Background: a small indoor vehicle has two driven wheels, each on a keyed steel hub. This is the wheel body between hub and tyre. Distances are from the hub's outer end face.

Requirements:
- Hub: 35.97 mm across, six M4 threads on a 26 mm circle. A central M5 screw passes through to the gearbox shaft.
- Tyre: a rubber ring of 130 mm outside, 106 mm bore and 37 mm width, bonded on. It lies from 27 mm inboard to 10 mm outboard.
- Inboard, the suspension arm's face is at 32 mm, and gearbox screw heads on a 52 mm circle reach up to 27 mm.
- Nothing may stand more than 15 mm outboard, screw heads included.
- Torque 30 N m peak; up to 1,450 N on the tyre.
- Wet floors; the outside is in view.
- 240 a year.

The tyre sits mostly inboard of the hub's end, so the wheel is a dish: a web on the outside and a rim reaching back around the hub. That also keeps the web well clear of the gearbox screws, whose heads end level with the rim's inner edge.

It is turned from 6061, so that the tyre's seat and the hub's seat run true. The rim is 106 mm across, 38 wide and 6 thick. The web is 13 mm thick. A recess 36 mm across and 2 deep centres it on the hub, so the screws only have to clamp.

Six M4 screws at about 4 kN each, with friction of 0.15 on a 13 mm radius, carry 47 N m, against the 30 asked. Their heads and the central M5's are counterbored, so nothing stands out beyond the wheel's face at 11 mm. Anodising suits wet floors and a visible face; the seats are masked.

The part in OpenSCAD (millimetres):

```openscad
// Wheel. z runs outboard along the axle from the vehicle's middle; the hub's outer end face is at z = 264.

$fn = 180;
eps = 0.01;

CLEAR_4 = 4.5;
CLEAR_5 = 5.5;
LEAD_IN = 0.5;
WHEEL_W = 38;
WHEEL_Y = 275;
RIM_D = 106;
WHEEL_WEB = 13;
HUB_D = 36;
HUB_PCD = 26;

HUB_FACE = WHEEL_Y - WHEEL_WEB + 2;
WHEEL_IN = WHEEL_Y - WHEEL_W;
WHEEL = [
    [CLEAR_5, HUB_FACE],
    [HUB_D, HUB_FACE],
    [HUB_D, HUB_FACE - 2, LEAD_IN],
    [RIM_D - 12, HUB_FACE - 2],
    [RIM_D - 12, WHEEL_IN, LEAD_IN],
    [RIM_D, WHEEL_IN, 1],
    [RIM_D, WHEEL_Y, 1],
    [CLEAR_5, WHEEL_Y]
];

function corner(p) = [p[0] / 2, p[1]];

function toward(a, b, distance) = a + (b - a) / norm(b - a) * distance;

// A turned outline of (diameter, z) corners; a third number breaks that corner with a chamfer.
function broken(points) =
    let (n = len(points))
    [
        for (k = [0 : n - 1])
            let (p = points[k], here = corner(p))
            each len(p) == 2
                ? [here]
                : [for (q = [points[(k + n - 1) % n], points[(k + 1) % n]])
                      toward(here, corner(q), p[2])]
    ];

// A screw hole down from z = 0, with a counterbore for the head.
module counterbore_hole(d, head_d, head_depth, depth) {
    translate([0, 0, -depth])
        cylinder(d = d, h = depth + eps);
    translate([0, 0, -head_depth])
        cylinder(d = head_d, h = head_depth + eps);
}

difference() {
    rotate_extrude()
        polygon(broken(WHEEL));

    translate([0, 0, WHEEL_Y]) {
        translate([0, 0, -5.4])
            cylinder(r = 4.5, h = 5.4 + eps);
        for (k = [0 : 5])
            rotate([0, 0, 30 + 60 * k])
                translate([HUB_PCD / 2, 0, 0])
                    counterbore_hole(CLEAR_4, 8, 4.4, WHEEL_WEB);
    }
}
```
